- Job: back half of a handheld pipette's housing, holding the battery and one circuit board.
- Datum: display face above the joystick; x across, y up the face, z outward, mm. The grip bends 45° away from the face.
- Front shell: seam at z −8 behind the display, 45 wide. Six screws from behind draw the halves together, at (±8, 31.5) and (±11, 81.5) against the main board's back, z −10, and at (±7.5, −59.4) against a bracket's forks, z −52.4.
- Driver board: back at z −21.5, screws at (±8, −14).
- Cell 30 × 37 × 7 at (0, 58.1), outer face z −20.6; a 2 mm foam pad under it must let it swell. Three leads go to a socket at (−9, 47).
- Battery door 33 × 49.2 at (0, 59.6), inner face z −20.6, screw at (0, 81).
- Finger hook: screw at (0, 31.5), carries about 25 N, the pipette's weight plus the thumb's push on its ejector.
- Micro-USB socket in the top edge.
- Ethanol wipes. 5,000 a year.

PC-ABS, injection moulded, with 1.6 mm walls. The pull is square to the display, so screw wells, battery bay and board bosses all open along it.

The bay is a pocket moulded into the outside, 30.6 × 40.4 mm and 8.6 mm deep. Cell and foam together measure 9 mm, so the foam starts 0.4 mm squeezed and holds the cell still, with 1.6 mm between cell and floor for the foam and the swelling together. The bay's inner face ends 0.4 mm short of the main board, so it can't go deeper. A 9 × 14 mm opening lets the leads through.

Each shell screw sits in a 4.6 mm well inside a 7 mm boss, with a 2 mm floor under its head. The bosses end on the board and on the forks, so the same six screws clamp those too.

A lip along the seam enters the front shell, and slanted ribs in the grip catch behind its ribs where there is no screw.

The part in build123d (millimetres):

```python
"""Rear shell."""

from functools import cache
from math import cos, degrees, pi, radians, sin, tan
from build123d import *

DRAFT = 0.6
PILOT_D = 1.75
CLEAR_D = 2.4
BOSS_D = 4.6
WELL_D = 4.6
WELL_BOSS_D = 7
LIP_INSET, LIP_H, LIP_PLAY = 0.9, 0.9, 0.05  # the rear shell's lip, which enters the front shell
GRIP = Pos(0, 0, 162)
FORK = (-11, 29.5)
FORK_X = 7.5
FORK_T = 3
TAB_H = 4.6
LEAN, WALL = 45, 1.8
DECK = Pos(0, -5, 269.5) * Rot(LEAN, 0, 0)
GRIP_ON_DECK = DECK.inverse() * GRIP
SEAM, BEND_END, BEND_R, SEAM_LEAN = -8, 9, 40, 0.05
CATCHES, CATCH_IN, CATCH_T, CATCH_LAP = (-48, -14), 4.6, 1, 4  # places along the seam
SHELL_ROWS = [  # place along the seam, half width, (depth, fullness) in front and behind
    (-112, 12.4, (17.4, 2.2), (15.6, 2.2)),
    (-98, 13, (18, 2.2), (16.9, 2.2)),
    (-84, 13.7, (18.5, 2.2), (18.2, 2.2)),
    (-70, 14.4, (19.1, 2.2), (19.1, 2.3)),
    (-58, 14.9, (19.6, 2.2), (19.5, 2.3)),
    (-48, 15.3, (20.1, 2.3), (19.7, 2.3)),
    (-40, 15.6, (20.5, 2.4), (19.7, 2.3)),
    (-33, 15.8, (20.3, 2.5), (19.6, 2.3)),
    (-27, 16, (17.8, 2.7), (19.4, 2.4)),
    (-21, 16.2, (14.2, 3.1), (19.1, 2.5)),
    (-14, 16.7, (11, 3.6), (18.8, 2.6)),
    (-7, 17.9, (9, 4), (18.6, 2.8)),
    (1, 19.8, (8, 4.4), (18.5, 3)),
    (9, 21.4, (7.8, 4.8), (18.4, 3.3)),
    (19, 22.2, (8, 5), (17.8, 3.6)),
    (30, 22.5, (8, 5), (16.8, 3.9)),
    (43, 22.5, (8, 5), (16, 4)),
    (56, 22.5, (8, 5), (15.7, 4)),
    (68, 22.5, (8, 5), (15.6, 4)),
    (76, 22.5, (8, 5), (15.5, 4))]
TOP_L = 12.4
TOP_ROWS = [  # shares of length, width and depth
    (0.22, 1, 1), (0.43, 0.99, 0.985), (0.6, 0.935, 0.95), (0.72, 0.83, 0.89), (0.81, 0.7, 0.81),
    (0.88, 0.56, 0.71), (0.93, 0.43, 0.6), (0.965, 0.31, 0.48), (0.985, 0.21, 0.36)]
MAIN_Z = -10
DRIVER_Z = -21.5
MAIN_HOLES = [(x * way, y) for x, y in ((8, 31.5), (11, 81.5)) for way in (1, -1)]
DRIVER_HOLES = [(8, -14), (-8, -14)]
WELL_FLOOR = 2
HOOK_SCREW = (0, 31.5)
DOOR_SCREW = (0, 81)
DOOR_SEAT = -20.6
DOOR_Y, DOOR_SIZE, BAY_Y, BAY_SIZE, LEAD_HOLE = 59.6, (33, 49.2), 56.6, (30.6, 40.4, 8.6), (-9, 44)
FORK_ON_DECK = (GRIP_ON_DECK * Pos(0, *FORK)).position
CUT, KEEP = Mode.SUBTRACT, Mode.INTERSECT


def turned(*points):
    """An outline of (r, z) points, turned about Z."""
    with BuildPart() as part:
        with BuildSketch(Plane.XZ):
            Polygon(*points, align=None)
        revolve()
    return part.part


def peg(d, start, end, draft=DRAFT):
    """A round boss or hole along Z, d across at start, that narrows toward end."""
    return turned((0, start), (d / 2, start), (d / 2 - abs(end - start) * tan(radians(draft)), end), (0, end))


def pad(width, length, start, end, corner=0, draft=DRAFT):
    """A rectangular block or pocket along Z that narrows from start toward end."""
    with BuildPart() as part:
        with BuildSketch(Plane.XY.offset(start)):
            RectangleRounded(width, length, corner) if corner else Rectangle(width, length)
        extrude(amount=end - start, taper=draft)
    return part.part


def station(u):
    """The frame of the section at u along the seam, which runs up the grip, round the bend and up the display."""
    turn = min(max((BEND_END - u) / BEND_R, 0), radians(LEAN))
    return Pos(0, BEND_END, SEAM - BEND_R) * Rot(degrees(turn), 0, 0) * Pos(0, u - BEND_END + BEND_R * turn, BEND_R)


def section(u, half, depth, fullness, side):
    """Half a superellipse that leans in from the seam and begins 1 beyond it."""
    points = []
    for angle in (pi * k / 16 for k in range(17)):
        reach = (abs(cos(angle)) ** fullness + abs(sin(angle)) ** fullness) ** (-1 / fullness)
        rise = (depth + 1) * reach * sin(angle) - 1
        points.append(((half - SEAM_LEAN * rise) * reach * cos(angle), 0, side * rise))
    return station(u) * Wire([Edge.make_spline(points, parameters=list(range(17))), Edge.make_line(points[-1], points[0])])


def skin_rows(side, inset):
    rows = [(u, half - inset, halves[side < 0][0] - inset, halves[side < 0][1]) for u, half, *halves in SHELL_ROWS]
    u, half, depth, fullness = rows[-1]
    return rows + [(u + (TOP_L - inset) * a, half * b, depth * c, fullness) for a, b, c in TOP_ROWS]


@cache
def skin(side, inset=0):
    """The body of the front (1) or rear (-1) half of the handle, inset below its outer face."""
    return Solid.make_loft([section(*row, side) for row in skin_rows(side, inset)])


def lip_room(play=0):  # all that the rear shell's lip encloses
    corners = [(1, -0.5), (1, LIP_H + 2 * play), (-1, LIP_H + 2 * play), (-1, -0.5)]
    return Solid.make_loft([station(u) * Wire.make_polygon([(way * (half - 2 * SEAM_LEAN * rise), 0, rise) for way, rise in corners])
                            for u, half, *_ in skin_rows(-1, LIP_INSET - play)])


def catches(side):  # slanted ribs of the front shell hook behind those of the rear and keep the grip's seam shut
    with BuildPart() as ribs:
        for u, half, *_ in (row for row in SHELL_ROWS if row[0] in CATCHES):
            with Locations(station(u).position + (half - CATCH_IN + 3, side * (CATCH_T + LIP_PLAY) / 2, 0)):
                add(pad(6, CATCH_T, -CATCH_LAP if side > 0 else 0, side * 22, draft=-DRAFT))
                if side > 0:  # clear of the rear shell's lip and wall
                    with Locations((2.3, 0)):
                        add(pad(6, 3, 2.6, -CATCH_LAP - 2, draft=-DRAFT), mode=CUT)
        mirror(about=Plane.YZ)
        add(skin(1, WALL / 2) + beyond_seam(1) if side > 0 else skin(-1, LIP_INSET + 0.3), mode=KEEP)
    return ribs.part


@cache
def beyond_seam(side):
    """All that lies past the seam, seen from the front (1) or rear (-1) half."""
    low, bend, top = -160, BEND_END - BEND_R * radians(LEAN), 130
    at = lambda u, out=0: tuple((station(u) * Pos(0, 0, out)).position)[1:]
    with BuildPart() as room:
        with BuildSketch(Plane.YZ):
            with BuildLine():
                ThreePointArc(at(bend), at(0), at(BEND_END))
                Polyline(at(BEND_END), at(top), (top, -200 * side), (-200, -200 * side), (-200, at(low)[1]), at(low), at(bend))
            make_face()
        extrude(amount=60, both=True)
    return room.part


@cache
def below_grip(tab=False):
    """All that lies under the shells' lower edge; the front shell keeps a tab."""
    with BuildPart() as room:
        with BuildSketch(Plane.XZ) as outline:
            Rectangle(120, 150, align=(Align.CENTER, Align.MAX))
            if tab:
                Polygon((-6.3, 0), (-2.3, -TAB_H), (2.3, -TAB_H), (6.3, 0), align=None, mode=CUT)
                fillet([v for v in outline.vertices() if abs(v.X) < 10], 3)
        extrude(amount=150, both=True)
    return GRIP_ON_DECK * room.part


def usb_opening():  # for a micro-B socket on the board's tongue
    return Pos(0, 88, MAIN_Z + 2.1) * Box(10, 6, 4.6, mode=Mode.PRIVATE)


def wells():
    """x, y and the height of the face that each shell screw draws the rear shell against."""
    return [(x, y, MAIN_Z) for x, y in MAIN_HOLES] + [(x, FORK_ON_DECK.Y, FORK_ON_DECK.Z - FORK_T / 2) for x in (FORK_X, -FORK_X)]


@cache
def rear_body(inset=0):
    """The rear shell as a solid, with the door's seat and the cell's bay."""
    with BuildPart() as body:
        add(skin(-1, inset))
        with Locations((0, DOOR_Y)):
            add(pad(DOOR_SIZE[0] + 0.3 + 2 * inset, DOOR_SIZE[1] + 0.3 + 2 * inset, DOOR_SEAT + inset, -30, 5 + inset, -DRAFT), mode=CUT)
        with Locations((0, BAY_Y)):
            add(pad(BAY_SIZE[0] + 2 * inset, BAY_SIZE[1] + 2 * inset, DOOR_SEAT + BAY_SIZE[2] + inset, -25, 1 + inset, -DRAFT), mode=CUT)
    return body.part


with BuildPart() as bosses:
    for x, y, z in wells():
        with Locations((x, y)):
            add(peg(WELL_BOSS_D, z, z - 40, -DRAFT))
    with Locations(*DRIVER_HOLES):
        add(peg(BOSS_D, DRIVER_Z, DRIVER_Z - 25, -DRAFT))
    with Locations((0, 13)):
        add(pad(16, 1.2, DRIVER_Z, DRIVER_Z - 8, draft=-DRAFT))
    with Locations(HOOK_SCREW):
        add(peg(BOSS_D, -17, -26, -DRAFT))
    with Locations((0, DOOR_SCREW[1] - 1)):
        add(pad(BOSS_D, BOSS_D + 2, -13.4, -26, 1.5, -DRAFT))
    with Locations(*((x, y + 3.5) for x, y in MAIN_HOLES[2:])):  # ties to the end wall
        add(pad(6, 5, MAIN_Z, -26, draft=-DRAFT))
    add(rear_body(WALL / 2) + beyond_seam(-1), mode=KEEP)
with BuildPart() as shell:
    add(rear_body())
    for room in (rear_body(WALL - 0.2), beyond_seam(-1) - lip_room(), below_grip(), usb_opening()):
        add(room, mode=CUT)
    add([bosses.part, catches(-1)])
    for x, y, z in wells():
        with Locations((x, y)):
            add(peg(WELL_D, z - WELL_FLOOR, z - 45, -DRAFT) + peg(CLEAR_D, z + 1, z - 3, 0), mode=CUT)
    with Locations(*DRIVER_HOLES):
        add(peg(PILOT_D, DRIVER_Z, DRIVER_Z - 10), mode=CUT)
    with Locations(HOOK_SCREW):
        add(peg(PILOT_D, -26, -18.2), mode=CUT)
    with Locations(DOOR_SCREW):
        add(peg(PILOT_D, DOOR_SEAT, -14.4), mode=CUT)
    with Locations(LEAD_HOLE):
        add(pad(9, 14, -14, -10), mode=CUT)

result = shell.part
```
